In a 50 kg tracked robot this upright panel stands inboard of each tread, carrying its axles, gearbox and the rear arm's pivot; one design serves both sides, 2 a year. Places are (y,z) in mm from mid-length on the floor: end plates at y ±369, held by M5 at (±351,260) and (±351,293); bearings of 28.575 at (−178,77), 22.225 at (−167.5,116.3), 19 at (346,336); 10 mm spigots at (−295.5,198), (318,238), (−240,140), (−108,75), (−95,140), (42,78), (−38,66), (122,66), one sliding from (282,77) to (309,77); M6 at (−62,299.5), (163,299.5), (273,299.5), (345,170), (155,77), (177,77); M5 at (328.7,289.6), (−315.1,286.3), (163,215), (296,215); M4 at (−137,77); on one side, cable ties round the top edge at y −144 and −169; 4.8 rivets at (−265,173), (−115,173), (−25,132), (130,132), (−332,180), (−311,165). It closes a gear housing reaching 38.5 mm round (−178,77), and takes 400 N from the sliding axle, along its path, once an M6 end screw clamps it.

Everything here lies in one plane, so a flat 6 mm plate of 6061-T6 does it. Laser cutting gives the outline without tooling. The bearings and the spigots that line them up need true positions, so those seats are bored on the mill, with 0.3 mm lead-in chamfers. The other spigots get plain 10.2 mm holes.

The sliding axle's slot lies along its 400 N pull, so at the slot only friction can hold it: about 2.7 kN of clamping (400 / 0.15), which an M6 screw can give. At 6 mm thick, the largest bearing has nearly its whole ring in the seat.

The top edge is at 312 mm, and an ear rises to 366 mm at the rear to surround the arm's bearing. Below, the outline bulges down to 38.5 mm above the floor, where it closes the gear housing. Elsewhere the lower edge stays at 56 mm and slopes up at both ends.

Triangular windows between 10 mm ribs take out mass where nothing is fastened. A 150 × 28 mm slot under the top edge lets the cable ties through. All the holes go straight through, so the same plate fits either side.

CAD program (build123d, mm):

```python
"""Inner plate. Inner track plate, with the ear that carries the rear arm; it is also the gearbox's outboard wall.

Drawn lying flat: x is the robot's y, y its height above the floor, and z runs through the thickness."""

import math
from build123d import *

PLATE = 6
CLEAR = {4: 4.5, 5: 5.5, 6: 6.6, 8: 9}
RIVET_HOLE = 4.9  # 4.8 mm blind rivet
LEAD_IN = 0.3
FR8 = (28.575, 7.94, 31.12, 1.57, 19.4)
FR6 = (22.225, 7.14, 24.61, 1.57, 14.4)
F6800 = (19, 5, 21, 1, 13.2)
FR8_SEAT, FR6_SEAT, F6800_SEAT = FR8[0] - 0.02, FR6[0] - 0.015, F6800[0] - 0.01  # bored N7; flanges and shoulders hold the rings
SPIGOT_SEAT = 10
SPIGOT_HOLE = 10.2
CASE_PLAY = 0.2  # printed cases, round their posts and between their plates
HALF_L = 375
TOP = 312
END = HALF_L - PLATE  # inside face of the front and the rear plate
SILL = 56
CHIN = 187
SLOPE = 36  # the side plates' lower front edge, degrees from the floor
SLOPE_FOOT = -END + (CHIN - SILL) / math.tan(math.radians(SLOPE))
SIDE_FOOT = [(-END, CHIN), (SLOPE_FOOT, SILL, 30), (315, SILL, 20), (END, 114, 4)]
ANGLE_HOLE = 18
ANGLE_SCREWS = (260, 293)
ANGLE_YS = [(s * (END - ANGLE_HOLE), z) for s in (-1, 1) for z in ANGLE_SCREWS]
RAIL = 25
LONG_RAIL_Y, SHORT_RAIL_YS = -62, (163, 273)
RAIL_Z = TOP - RAIL / 2
WALL_POST = (345, 170)
INNER_TRUSSES = [(-272, -80, 192, 250, 3), (-45, 150, 152, 280, 3), (176, 282, 152, 280, 1), (-85, 18, 82, 120, 1)]
INNER_SLOT = [(-275, 262), (-125, 262), (-125, 290), (-275, 290)]
RIB = 10
AXLE_Z = 77
DRIVE, REAR, NOSE = (-178, AXLE_Z), (304, AXLE_Z), (-295.5, 198)
BOGIE, TRACK_POST = (42, 78), (318, 238)
BOGIE_LOCK = (80, -12)  # a post on each side of the middle one ties the bogie to the inner plate
BOGIE_LOCKS = [(BOGIE[0] + s * BOGIE_LOCK[0], BOGIE[1] + BOGIE_LOCK[1]) for s in (-1, 1)]
TENSION, SLACKEN = 5, 22  # the rear axle's travel in its slots: to set the tread, and forward until its guide rib passes over the pulleys
JACK = (166, AXLE_Z)
JACK_SCREWS = 22
POST_D = 12.7


def polar(at, r, degrees):
    return at[0] + r * math.cos(math.radians(degrees)), at[1] + r * math.sin(math.radians(degrees))


MODULE = 1.27
PINION_TEETH = 14
GEAR_TEETH = 50
CENTRES = MODULE * (PINION_TEETH + GEAR_TEETH) / 2 + 0.08
CLUSTER_ANGLE, CIM_ANGLE = 75, 37
CLUSTER = polar(DRIVE, CENTRES, CLUSTER_ANGLE)
CIMS = [polar(CLUSTER, CENTRES, a) for a in (180 - CIM_ANGLE, CIM_ANGLE)]
GEARBOX_POSTS = [(-240, 140), (-108, 75), (-95, 140)]
GEAR_ROOM = 35.5
PINION_ROOM = 14
CASE_WALL = 3
TOOTH_SENSOR = polar(DRIVE, 41, 0)
PIVOT_Z, PIVOT_IN = 336, 22
SHIM = 1
REAR_PIVOT = (END - PIVOT_IN - SHIM, PIVOT_Z)
DECK_TOP = 189
LIP_RIVET = 16
DECK_RIVET_YS = (-265, -115)
TRAY_TOP = 148
TRAY_RIVET_YS = (-25, 130)
SKID_START = 14
SKID_RIVETS = (20, 46)
TANK = (248, 187, 215)
TANK_CLIP_YS = (163, 296)
GUARD_BOLT = 20
GUARD = [(336, 271), (288, 393), (-160, 358), (-280, 328), (-328, 271)]
CUT = Mode.SUBTRACT


def rounded(points, r=0):
    """A face through corners (u, v) or (u, v, radius); r is the radius of those that name none."""
    corners, turns = [Vector(p[0], p[1]) for p in points], []
    for k, at in enumerate(corners):
        a, b = corners[k - 1] - at, corners[(k + 1) % len(corners)] - at
        half = math.radians(a.get_angle(b)) / 2
        reach = min((points[k][2] if len(points[k]) > 2 else r) / math.tan(half), 0.48 * a.length, 0.48 * b.length)
        a, b = a.normalized(), b.normalized()
        turns.append((at + a * reach, at + (a + b).normalized() * reach * (1 - math.sin(half)) / math.cos(half), at + b * reach))
    edges = []
    for before, (start, middle, end) in zip(turns[-1:] + turns, turns):
        edges.append(Edge.make_line(before[2], start))
        if (end - start).length > 1e-6:
            edges.append(Edge.make_three_point_arc(start, middle, end))
    return Face(Wire(edges))


def truss(u0, u1, v0, v1, ribs):
    """Triangular windows between zigzag ribs that fill a rectangle."""
    step = (u1 - u0) / ribs
    shift = RIB / 2 * math.hypot(step, v1 - v0) / (v1 - v0)
    rise = shift * (v1 - v0) / step
    windows = []
    for k in range(ribs + 1):
        u, (base, tip, way) = u0 + k * step, ((v0, v1, 1), (v1, v0, -1))[k % 2]
        windows.append(rounded([(u - step + shift if k else u, base), (u + step - shift if k < ribs else u, base), (u, tip - way * rise)], 6))
    return windows


def holes(d, points):
    with Locations(*points):
        Circle(d / 2, mode=CUT)


def lead_in(builder, *diameters):
    """Chamfers both mouths of the seats of these diameters."""
    circles = builder.edges().filter_by(GeomType.CIRCLE)
    chamfer([e for e in circles if e.is_closed and any(abs(2 * e.radius - d) < 1e-3 for d in diameters)], LEAD_IN)


def pair(at, half):
    return [(at[0] + s * half[0], at[1] + s * half[1]) for s in (-1, 1)]


def toward(a, b, distance):
    return tuple(u + (v - u) * distance / math.dist(a, b) for u, v in zip(a, b))


class Loop:
    """A belt's pitch line or a case's inside, counter-clockwise round wheels (centre, pitch radius), from where it leaves the first."""

    def __init__(self, wheels):
        self.wheels, self.runs = wheels, []
        for (a, ra), (b, rb) in zip(wheels, wheels[1:] + wheels[:1]):
            heading = math.degrees(math.atan2(b[1] - a[1], b[0] - a[0]) + math.asin((ra - rb) / math.dist(a, b)))
            self.runs.append((heading, math.sqrt(math.dist(a, b) ** 2 - (ra - rb) ** 2)))
        self.wraps = [(after[0] - run[0]) % 360 for run, after in zip(self.runs, self.runs[1:] + self.runs[:1])]
        self.arcs = [math.radians(wrap) * wheel[1] for wrap, wheel in zip(self.wraps, wheels[1:] + wheels[:1])]
        self.length = sum(run for _, run in self.runs) + sum(self.arcs)

    def at(self, s, out=0):
        """The point s along the loop and out outside the pitch line, and the heading there."""
        s %= self.length
        for k, (heading, run) in enumerate(self.runs):
            (a, ra), (b, rb) = self.wheels[k], self.wheels[(k + 1) % len(self.wheels)]
            if s <= run:
                return polar(polar(a, ra + out, heading - 90), s, heading), heading
            if s <= run + self.arcs[k] + 1e-9:
                heading += math.degrees((s - run) / rb)
                return polar(b, rb + out, heading - 90), heading
            s -= run + self.arcs[k]

    def face(self, out):
        edges, s = [], 0
        for (_, run), arc in zip(self.runs, self.arcs):
            a, b, middle, c = (self.at(s + step, out)[0] for step in (0, run, run + arc / 2, run + arc))
            edges += [Edge.make_line(a, b), Edge.make_three_point_arc(b, middle, c)]
            s += run + arc
        return Face(Wire(edges))

    def toothed(self, teeth, land, tooth):
        """The inside of a belt with a round tooth half a pitch from s = 0; tooth: its height, its radius and the radius at its root."""
        high, r, root = tooth
        flank = [(r + root, 0), polar((r + root, root), root, 225), (r, root)]
        shape, edges = [*[(-u, h) for u, h in flank], (0, high), *reversed(flank)], []
        at = lambda k, u, h: self.at((k + 0.5) * self.length / teeth + u, land - h)[0]
        for k in range(teeth):
            points = [at(k, *p) for p in shape]
            edges += [*[Edge.make_three_point_arc(*points[n:n + 3]) for n in (0, 2, 4)], Edge.make_line(points[-1], at(k + 1, *shape[0]))]
        return Face(Wire(edges))

    def turn(self, wheel, teeth):
        """The angle at which a belt tooth lies in the middle of that wheel's wrap."""
        k, pitch = (wheel - 1) % len(self.wheels), self.length / teeth
        middle = sum(run for _, run in self.runs[:k + 1]) + sum(self.arcs[:k]) + self.arcs[k] / 2
        return self.at((middle // pitch + 0.5) * pitch)[1] - 90


SKID_TOP = polar((-END, CHIN), SKID_START, -SLOPE)
SKID_RIVET_AT = [polar(polar(SKID_TOP, s, -SLOPE), LIP_RIVET, 90 - SLOPE) for s in SKID_RIVETS]
DECK_RIVET_AT = [(y, DECK_TOP - LIP_RIVET) for y in DECK_RIVET_YS]
TRAY_RIVET_AT = [(y, TRAY_TOP - LIP_RIVET) for y in TRAY_RIVET_YS]
SHORT_RAIL_AT = [(y, RAIL_Z) for y in SHORT_RAIL_YS]
GUARD_BOLT_AT = [toward(GUARD[0], GUARD[1], GUARD_BOLT), toward(GUARD[-1], GUARD[-2], GUARD_BOLT)]
TANK_CLIP_AT = [(y, TANK[2]) for y in TANK_CLIP_YS]
JACK_SCREW_AT = pair(JACK, (JACK_SCREWS / 2, 0))
POST_ROOM = POST_D / 2 + CASE_PLAY
GEAR_CASE = Loop([(GEARBOX_POSTS[0], POST_ROOM), (DRIVE, GEAR_ROOM), *[(at, POST_ROOM) for at in GEARBOX_POSTS[1:]], *[(at, PINION_ROOM) for at in reversed(CIMS)]])

ear = [(END, 366, 6), (305, 366, 6), (305, TOP, 6)]
with BuildPart() as plate:
    with BuildSketch():
        add([rounded([*SIDE_FOOT, *ear, (-END, TOP)]), GEAR_CASE.face(CASE_WALL)])
        add([rounded(INNER_SLOT, 8), *[w for band in INNER_TRUSSES for w in truss(*band)]], mode=CUT)
        holes(CLEAR[4], [TOOTH_SENSOR])
        holes(RIVET_HOLE, DECK_RIVET_AT + TRAY_RIVET_AT + SKID_RIVET_AT)
        holes(CLEAR[5], ANGLE_YS + GUARD_BOLT_AT + TANK_CLIP_AT)
        holes(CLEAR[6], [WALL_POST, (LONG_RAIL_Y, RAIL_Z), *SHORT_RAIL_AT, *JACK_SCREW_AT])
        holes(SPIGOT_SEAT, [NOSE, TRACK_POST, *GEARBOX_POSTS])
        holes(SPIGOT_HOLE, [BOGIE, *BOGIE_LOCKS])
        with Locations((REAR[0] + (TENSION - SLACKEN) / 2, REAR[1])):
            SlotCenterToCenter(TENSION + SLACKEN, SPIGOT_HOLE, mode=CUT)
        holes(FR8_SEAT, [DRIVE])  # FR8 bearing seat
        holes(FR6_SEAT, [CLUSTER])  # FR6 bearing seat
        holes(F6800_SEAT, [REAR_PIVOT])  # F6800 bearing seat
    extrude(amount=PLATE)
    lead_in(plate, FR8_SEAT, FR6_SEAT, F6800_SEAT, SPIGOT_SEAT)

result = plate.part
```
